The last piece of a robot arm: welding heads bolt to its front, the final reducer turns it. Datum is the reducer's output face, distances forward.

The tool side must follow ISO 9409-1-63-4-M6, with its face at 26 mm: four M6 on a 63 circle, a Ø40 H7 recess and a Ø6 H7 pin hole. The reducer's output is a Ø56 disc that stands 5 mm ahead of its case, with six M5 threads on a 28 circle and a Ø10 hole through its centre that leads the grease in. A lip seal for Ø80 runs from 0 to 8 mm. Grease must be put in from the front and air let out, and the axis needs a zero mark that takes a 5 mm gauge key.

The tool weighs 20 kg, its centre up to 80 mm ahead and 50 mm aside. Peak torque is 73 N m about the axis and 96 N m across it. Spatter and splashes. Quantity: 400 a year.

Welding heads bolt on here and are located by recess and pin, so the threads and fits must last. I turn it from C45 and blacken it, because paint would spoil the fits.

The outside is 80 mm throughout, which serves the standard's face and the seal alike. At the back a 3 mm deep pilot fits over the reducer's disc.

The six M5 screws sit inside the 40 mm recess, which is 6 mm deep, with their heads sunk below its floor. A cross moment of 96 N m pulls the worst one with 4 × 96 / (6 × 0.028) = 2.3 kN, about 160 MPa, fine for class 12.9.

An M12 thread through the centre is the grease way. I add three M6 holes between the standard's four; one is drilled on through as the vent and plugged. The zero slot is cut in the front edge, 10 mm deep, and ends 8 mm short of the seal.

CAD program (build123d, mm):

```python
"""Tool flange."""

import math
from dataclasses import dataclass, replace
from build123d import *

def facing_z(z, x=0, y=0, way=1):
    return Plane((x, y, z), x_dir=(1, 0, 0), z_dir=(0, 0, way))


def polar(radius, angle):
    return radius * math.cos(math.radians(angle)), radius * math.sin(math.radians(angle))


def ring(circle, count, start=0):
    return tuple(polar(circle / 2, start + 360 * k / count) for k in range(count))


def grid(u, v, at=(0, 0)):
    return tuple((at[0] + a * u / 2, at[1] + b * v / 2) for a, b in ((-1, -1), (1, -1), (1, 1), (-1, 1)))


def oblong(u, v, r=0, at=(0, 0)):
    return [(*corner, r) for corner in grid(u, v, at)]


def between(u0, u1, v0, v1, r=0):
    return oblong(u1 - u0, v1 - v0, r, ((u0 + u1) / 2, (v0 + v1) / 2))


def stepped(z, *steps):
    """The (diameter, z) line of a stepped round that starts at z; each step is (diameter, z of its end)."""
    line = []
    for d, end in steps:
        line += [(d, z), (d, end)]
        z = end
    return line


PITCH = {3: 0.5, 4: 0.7, 5: 0.8, 6: 1, 8: 1.25, 10: 1.5, 12: 1.75, 14: 2}
TAP_DRILL = {3: 2.5, 4: 3.3, 5: 4.2, 6: 5, 8: 6.8, 10: 8.5, 12: 10.2, 14: 12}
CLEARANCE = {3: 3.4, 4: 4.5, 5: 5.5, 6: 6.6, 8: 9, 10: 11, 12: 13.5}
COUNTERBORE = {3: 6.5, 4: 8, 5: 10, 6: 11, 8: 15, 10: 18, 12: 20}
DRILL_POINT = 140
LEAD_IN = 0.5
PILOT_PLAY = 0.04  # on the diameter; widens the bore that fits over the reducer's disc


@dataclass(frozen=True)
class Bolts:
    """Screws of one size across one joint face, whose normal points to their heads."""
    face: Plane
    spots: tuple
    size: int
    grip: float
    length: float
    sunk: float = 0  # depth of the counterbore
    gap: float = 0  # what lies between the face and the thread
    through: float = 0  # the wall that the thread runs right through
    standard: str = "ISO4762"

    def on(self, plane):
        return replace(self, face=Plane(plane.location * self.face.location))

    def places(self, height=0):
        return [self.face.location * Pos(u, v, height) for u, v in self.spots]

    @property
    def thread(self):
        return self.through + 2 * PITCH[self.size] if self.through else math.ceil(self.length - self.grip - self.gap + 1.5 * PITCH[self.size])

    @property
    def drilled(self):
        return self.thread + 2 * PITCH[self.size]


@dataclass(frozen=True)
class Mark:
    """A radial slot in a joint's face. At zero it lies opposite that of the next link, and a gauge key slides into both."""
    face: Plane
    toward: tuple
    span: tuple  # radii
    depth: float = 3

    @property
    def plane(self):
        return Plane(self.face.origin, x_dir=self.toward, z_dir=self.face.z_dir)


@dataclass(frozen=True)
class Round:
    """A turned piece: its outside and its bore as (diameter, z) lines."""
    outside: list
    inside: list = ()
    chamfer: float = LEAD_IN


@dataclass(frozen=True)
class Reducer:
    """A reducer with its output bearing. Its output face lies on z = 0 and its input is on +z."""
    name: str
    ratio: float
    rim: tuple  # the case's flange: diameter, from, to
    case: tuple  # the case's body: diameter, from, to
    output: float
    bore: float
    case_bolts: Bolts
    output_bolts: Bolts
    drive: Round  # input gear or wave generator
    o_rings: tuple  # bores of the O-rings in the output face and in the case's flange
    grams: tuple  # case, output, input, each main bearing


MARK_WIDTH, MARK_RUN_OUT = 5, 3  # the zero marks of all six axes
REDUCER_J6 = Reducer("strain wave reducer size 20 with crossed roller bearing, 50:1", 50, (93, 5, 26), (93, 5, 26), 56, 0,
                     Bolts(facing_z(26, way=-1), ring(82, 8, 22.5), 4, 16, 30, sunk=5, gap=6), Bolts(facing_z(0, way=-1), ring(28, 6), 5, 14, 20, sunk=6),
                     Round(stepped(12, (48, 20)), stepped(12, (8.04, 20))), (16, 54), (690, 155, 100, 35))
TOOL_FLANGE = Round(stepped(-3, (80, 26)), stepped(-3, (REDUCER_J6.output + PILOT_PLAY, 0), (TAP_DRILL[12], 20), (40, 26)))  # ISO 9409-1-63-4-M6
J6_GREASE = Bolts(facing_z(20), ((0, 0),), 12, 0, 12, through=20)
TOOL_BOLTS = Bolts(facing_z(26), ring(63, 8, 90)[1:], 6, 0, 9)  # the standard's four, and three between them
J6_VENT, J6_VENT_WAY = replace(TOOL_BOLTS, spots=TOOL_BOLTS.spots[3:4], length=6), (4, 30)  # one is drilled on through, and plugged
FLANGE_MARK = Mark(TOOL_BOLTS.face, (0, 1, 0), (37, 40), 10)
TOOL_PIN = ((0, 31.5), 6, 8)


def outline(corners, at=Plane.XY):
    """A face through corners (u, v) or (u, v, r): r > 0 rounds the corner, r < 0 chamfers it."""
    points = [Vector(c[0], c[1]) for c in corners]
    cuts = []
    for k, (p, corner) in enumerate(zip(points, corners)):
        r = corner[2] if len(corner) > 2 else 0
        a, b = (points[k - 1] - p).normalized(), (points[(k + 1) % len(points)] - p).normalized()
        half = math.radians(a.get_angle(b)) / 2
        leg = r / math.tan(half) if r > 0 else -r
        cuts.append((p + a * leg, p + (a + b).normalized() * (r / math.sin(half) - r) if r > 0 else None, p + b * leg))
    edges = []
    for (start, middle, end), after in zip(cuts, cuts[1:] + cuts[:1]):
        if middle is not None:
            edges.append(Edge.make_three_point_arc(start, middle, end))
        elif (end - start).length > 1e-6:
            edges.append(Edge.make_line(start, end))
        if (after[0] - end).length > 1e-6:
            edges.append(Edge.make_line(end, after[0]))
    face = Face(Wire(edges))
    return at.location * (face if face.normal_at().Z > 0 else -face)


def inset(corners, by):
    """The same rounded outline, moved inward."""
    points = [Vector(c[0], c[1]) for c in corners]
    hand = math.copysign(1, sum(p.cross(q).Z for p, q in zip(points, points[1:] + points[:1])))
    moved = []
    for k, (p, corner) in enumerate(zip(points, corners)):
        a, b = (p - points[k - 1]).normalized(), (points[(k + 1) % len(points)] - p).normalized()
        q = p + Vector(-a.Y - b.Y, a.X + b.X) * (hand * by / (1 + a.dot(b)))
        r = corner[2] if len(corner) > 2 else 0
        moved.append((q.X, q.Y, max(r - math.copysign(1, hand * a.cross(b).Z) * by, 2) if r else 0))
    return moved


def prism(corners, at, length, draft=0, mode=Mode.ADD):
    """An outline drawn out along the plane's normal; with draft it narrows on its way."""
    if draft:
        return loft([outline(corners, at), outline(inset(corners, abs(length) * math.tan(math.radians(draft))), at.offset(length))], ruled=True, mode=mode)
    return extrude(outline(corners, at), length, dir=at.z_dir, mode=mode)


def spun(line, at=Plane.XY, mode=Mode.ADD):
    """A body of revolution about the plane's normal; the line's points are (diameter, z) or (diameter, z, corner)."""
    section = outline([(p[0] / 2, *p[1:]) for p in line], Plane(at.origin, x_dir=at.x_dir, z_dir=-at.y_dir))
    return revolve(section, Axis(at.origin, at.z_dir), mode=mode)


def section_of(piece):
    """A turned piece's half section, with a chamfer at each outer corner that has room for one."""
    ends = [(0, piece.outside[0][1]), (0, piece.outside[-1][1])]
    line = [*piece.outside, *reversed(piece.inside or ends)]
    points = [Vector(d / 2, z) for d, z in line]
    corners = []
    for k, p in enumerate(points):
        a, b = p - points[k - 1], points[(k + 1) % len(points)] - p
        room = min(a.length, b.length) > 2.5 * piece.chamfer
        corners.append((*line[k], -piece.chamfer if p.X and room and a.cross(b).Z > 0 else 0))
    return corners


def turned(piece, at=Plane.XY, mode=Mode.ADD):
    return spun(section_of(piece), at, mode)


def cut_at(places, line):
    """Cuts a round hole of this (diameter, z) line at each place."""
    section = outline([(0, line[0][1]), *((d / 2, z) for d, z in line), *([(0, line[-1][1])] if line[-1][0] else [])], Plane.XZ)
    tool = Solid.revolve(section, 360, Axis.Z)
    add([place * tool for place in places], mode=Mode.SUBTRACT)


def point_of(d, angle=DRILL_POINT):
    return d / 2 / math.tan(math.radians(angle / 2))


def drill(places, d, depth, angle=DRILL_POINT):
    cut_at(places, [(d, 0.5), (d, -depth), (0, -depth - point_of(d, angle))])


def before_reaming(d):
    """The stock drill under a reamer: in tenths up to 13, then in sixty-fourths of an inch."""
    return round(d - 0.2, 1) if d < 13 else round(int(d / 25.4 * 64) * 25.4 / 64, 3)


def ream(places, d, depth):
    core = before_reaming(d)
    cut_at(places, [*stepped(0.5, (d, -depth), (core, -depth - 1)), (0, -depth - 1 - point_of(core))])


def tap(bolts):
    core = TAP_DRILL[bolts.size]
    cut_at(bolts.places(-bolts.gap), [*stepped(0.5, (bolts.size, -bolts.thread), (core, -bolts.drilled)), (0, -bolts.drilled - point_of(core))])


def clear(bolts):
    """Clearance holes, with their counterbores or countersinks."""
    d, top = CLEARANCE[bolts.size], bolts.grip
    if bolts.standard == "ISO10642":
        cut_at(bolts.places(), [(d, -0.5), (d, top - (2.3 * bolts.size - d) / 2), (2.3 * bolts.size, top)])
    elif bolts.sunk:
        cut_at(bolts.places(), stepped(-0.5, (d, top), (COUNTERBORE[bolts.size], top + bolts.sunk + 0.5)))
    else:
        cut_at(bolts.places(), stepped(-0.5, (d, top + 0.5)))


def zero_marks(*marks):
    for mark in marks:
        prism(between(mark.span[0], mark.span[1] + MARK_RUN_OUT, -MARK_WIDTH / 2, MARK_WIDTH / 2, 2), mark.plane.offset(0.5), -mark.depth - 0.5, mode=Mode.SUBTRACT)


TOOL_FLANGE_BOLTS = replace(REDUCER_J6.output_bolts, face=facing_z(0))

with BuildPart() as part:
    turned(TOOL_FLANGE)
    clear(TOOL_FLANGE_BOLTS)
    tap(TOOL_BOLTS)
    tap(J6_GREASE)
    drill(J6_VENT.places(), *J6_VENT_WAY)
    ream([TOOL_BOLTS.face.location * Pos(*TOOL_PIN[0])], *TOOL_PIN[1:])
    zero_marks(FLANGE_MARK)

result = part.part
```
